Design the top rail of a bed's end frame. It closes the frame over nine spindles, ties the two posts together, and is what people see first, so it should suit country-style furniture.

Measure from the middle of its length, on its underside:
- Post faces are 858 mm apart, and their flats end 75 mm above the datum.
- Each post offers two 10 x 40 dowels, half in each piece, at heights 13 and 29, and a 7 mm connector screw at height 44 that reaches 38 mm into the rail.
- Spindle pins, 11.9 mm thick and 15 long, come up from below at 88.5 mm pitch about the middle.

A person leaning on it outward gives 500 N at mid-length. Hands will rest on it. Four go into each bunk bed: 8,000 a year.

The visible edge is the one free line here, so it becomes a wave: 103 mm high in the middle, 82 in the troughs, 86 at the shoulders and 73 at the ends. The ends stay just below the top of the posts' flats. All the arcs are tangent and none is tighter than about 500 mm, so a router follows them in one sweep.

The board is pine, 22 mm thick. Its highest point is also where an outward push bends it most: 107 Nm on 8,000 mm³, with the centre socket deducted, is 13 MPa.

Nine sockets, 12 mm wide and 16 deep, open downward and leave a millimetre beyond each pin. The ends have dowel holes 20.5 mm deep and a 5 mm pilot for the screw. The long edges are rounded to 3 mm for hands.

The model, in FreeCAD:

```python
"""Crest rail."""

import math

import FreeCAD as App
import Part
from FreeCAD import Vector

POST = 82
POST_Y = 470
THICK, EDGE = 22, 3
END_L = 2 * POST_Y - POST
CREST_SCREW = 44
CREST_WAVE = [(0, 103), (205, 82), (305, 86), (END_L / 2, 73)]  # peak, trough, shoulder, end
CREST_DOWELS = (13, 29)
SPINDLES = 9
SPINDLE_PITCH = 88.5
SOCKET_D = 12
SOCKET_DEPTH = 16
SPINDLE_X = [(n - (SPINDLES - 1) / 2) * SPINDLE_PITCH for n in range(SPINDLES)]
LONG_SCREW = 120
PILOT_D = 5
DOWEL_D, DOWEL_L = 10, 40
SPARE, DOWEL_SPARE = 1, 0.5  # a blind hole is so much deeper than what goes into it
DOWEL_DEPTH = DOWEL_L / 2 + DOWEL_SPARE
LONG_PILOT = LONG_SCREW - POST + SPARE
SIDES = (-1, 1)


def frame_rail(blank, dowel_z, screw_z, socket_z):
    """Dowel holes, screw pilots and spindle sockets of a rail whose underside is z = 0."""
    holes = []
    for s in SIDES:
        end, inward = s * END_L / 2, Vector(-s, 0, 0)
        for z in dowel_z:
            holes.append(Part.makeCylinder(DOWEL_D / 2, DOWEL_DEPTH, Vector(end, 0, z), inward))
        holes.append(Part.makeCylinder(PILOT_D / 2, LONG_PILOT, Vector(end, 0, screw_z), inward))
    for x in SPINDLE_X:
        holes.append(Part.makeCylinder(SOCKET_D / 2, SOCKET_DEPTH, Vector(x, 0, socket_z)))
    return blank.cut(holes)


def arc_middle(level, stop):
    """The middle of the arc that leaves one point level and ends at the other."""
    dx, dz = stop[0] - level[0], stop[1] - level[1]
    chord = math.hypot(dx, dz)
    return (
        level[0] + math.copysign(chord / 2, dx),
        level[1] + chord / 2 * dz / (chord + abs(dx)),
    )


def crest_wave():
    """The crest's top edge, as tangent arcs: ends and middles of the arcs by turns."""
    peak, trough, shoulder, end = CREST_WAVE
    fall = ((peak[0] + trough[0]) / 2, (peak[1] + trough[1]) / 2)
    rise = ((trough[0] + shoulder[0]) / 2, (trough[1] + shoulder[1]) / 2)
    half = [
        fall,
        arc_middle(trough, fall),
        trough,
        arc_middle(trough, rise),
        rise,
        arc_middle(shoulder, rise),
        shoulder,
        arc_middle(shoulder, end),
        end,
    ]
    return [(-x, z) for x, z in reversed(half)] + [peak] + half


x = CREST_WAVE[-1][0]
wave = [Vector(px, -THICK / 2, pz) for px, pz in crest_wave()]
profile = [
    Part.Arc(start, middle, stop).toShape()
    for start, middle, stop in zip(wave[::2], wave[1::2], wave[2::2])
]
profile += Part.makePolygon(
    [wave[-1], Vector(x, -THICK / 2, 0), Vector(-x, -THICK / 2, 0), wave[0]]
).Edges

blank = Part.Face(Part.Wire(profile)).extrude(Vector(0, THICK, 0))
rounded = [
    e
    for e in blank.Edges
    if abs(e.CenterOfMass.y) > THICK / 2 - 1 and abs(e.CenterOfMass.x) < x - 1
]
blank = blank.makeFillet(EDGE, rounded)

result = frame_rail(blank, CREST_DOWELS, CREST_SCREW, 0)
Part.show(result)
```
